- Sprung contact in the hinge of a 12 kV fuse cutout. It takes 200 A from a swinging brass link into the hinge.
- Datum: the hinge axis; "along" is up the insulator, "below" is toward it.
- Seat: a flat brass floor 25.5 mm below, free from 7.1 mm along, between walls 53.7 mm apart. It is 4 mm thick and has two 4.1 mm rivet holes, 16.5 mm along and 20 mm to each side of the middle.
- Closed, two level cams on the link press down at 7 mm along and 9.5 mm below, each from 12 to 30 mm off the middle. They need about 190 N together and arrive in the last ten degrees of closing.
- Keep free: the middle 24 mm of width down to 18 mm below the axis, and a floor notch 18 mm wide that ends 16.5 mm along.
- Behind, a wall starts 28.2 mm along at floor level and leans away by 18°.
- Open air, rain and dirt. 20,000 a year.

This part has to be conductor and spring at once, in a space about 16 mm high. Beryllium copper strip does both, and a progressive die makes it in one piece.

The 2 mm strip is folded back over its own foot, so that the spring gets length without needing a longer hinge. A 24 mm gap splits the upper run into two fingers, each 14.5 mm wide. Together they have 58 mm², or 200 / 58 = 3.4 A/mm².

Each finger takes 95 N at about 21.5 mm from its upright back. The stress is 95 × 21.5 / 9.67 = 211 N/mm², against a yield of about 650. The bends have a 4 mm inside radius, two thicknesses, as the strip is already hard.

The free fingers stand higher than the closed cams. With their crests 9.5 mm below the axis, just where those cams stand, they would only be touched, and give about 0 N and not 190. Under 95 N a finger sinks by about 95 × 8,500 / (138,000 × 9.67) = 0.6 mm, where 8,500 mm³ is the lever squared, summed along the strip from cam to rivet, and counted for less below the fingers, where the strip is wider. The link's 11.3 mm trunnions also have play in the hinge's 12 mm hooks, so the fingers can lift the cams by up to 0.35 mm. The free crests are therefore raised by 0.6 + 0.35 = 0.95 mm, to 8.55 mm below the axis. Before the die is made, the force must be measured on bent samples in the hinge. If the link does not lift, a finger takes 95 × 0.95 / 0.6 = 150 N, or 334 N/mm², which the strip still bears.

The tips turn down by 25°, so the cams ride on a smooth bend and not on a cut edge. The foot is cut back 1 mm from the floor notch. Two 4 mm rivets hold it, one under each finger, and the part is silvered.

The part in build123d (millimetres):

```python
"""Lower contact. Two sprung fingers that the link's cams press in the last ten degrees of closing, drawn free, as they stand before the cams reach them"""

from math import cos, radians, sin
from build123d import *

HINGE_FLOOR = -25.5
PASSAGE_W = 24
LOOP_W, LOOP_X = 18, 16.5  # the floor's notch: its width, and how far along it ends
CONTACT_W, CONTACT_T, CONTACT_FOOT, CONTACT_BACK, CONTACT_AT = 53, 2, 9, 28.5, Vector(7, -9.5)
CONTACT_RISE = 0.6 + 0.35  # free crests above the closed cams: what a finger sinks under 95 N, and the link's play in the hinge
CONTACT_RIVET_D, CONTACT_RIVETS = 4, [(16.5, -20), (16.5, 20)]
CONTACT_HOLE = CONTACT_RIVET_D + 0.1


def polar(length, angle):
    return Vector(length * cos(radians(angle)), length * sin(radians(angle)))


def bent(path, t, *radii):
    """Section of a strip along its middle line, with one inside radius or one for each bend."""
    middle = [r + t / 2 for r in radii]
    with BuildSketch() as section:
        with BuildLine():
            FilletPolyline(path, radius=middle if len(middle) > 1 else middle[0])
        trace(line_width=t)
    return section.sketch


foot, knee = HINGE_FLOOR + CONTACT_T / 2, CONTACT_AT - (1, CONTACT_T / 2 - 0.08 - CONTACT_RISE)
with BuildPart() as contact:
    with BuildSketch(Plane.XZ):
        add(bent([(CONTACT_FOOT, foot), (CONTACT_BACK, foot), (CONTACT_BACK, knee.Y - 1.5), knee, knee + polar(5, 205)], CONTACT_T, 2 * CONTACT_T))
    extrude(amount=CONTACT_W / 2, both=True)
    with BuildSketch(Plane.YZ):
        RectangleRounded(PASSAGE_W, -2 * (foot + 3 * CONTACT_T), 2)
    extrude(amount=2 * CONTACT_BACK, mode=Mode.SUBTRACT)
    with BuildSketch(Plane.XY.offset(foot)):
        RectangleRounded(2 * (LOOP_X + 1), LOOP_W + 2, 5)  # its cut edge stands back from the hinge's notch
        with Locations(CONTACT_RIVETS):
            Circle(CONTACT_HOLE / 2)
    extrude(amount=CONTACT_T, both=True, mode=Mode.SUBTRACT)

result = contact.part
```
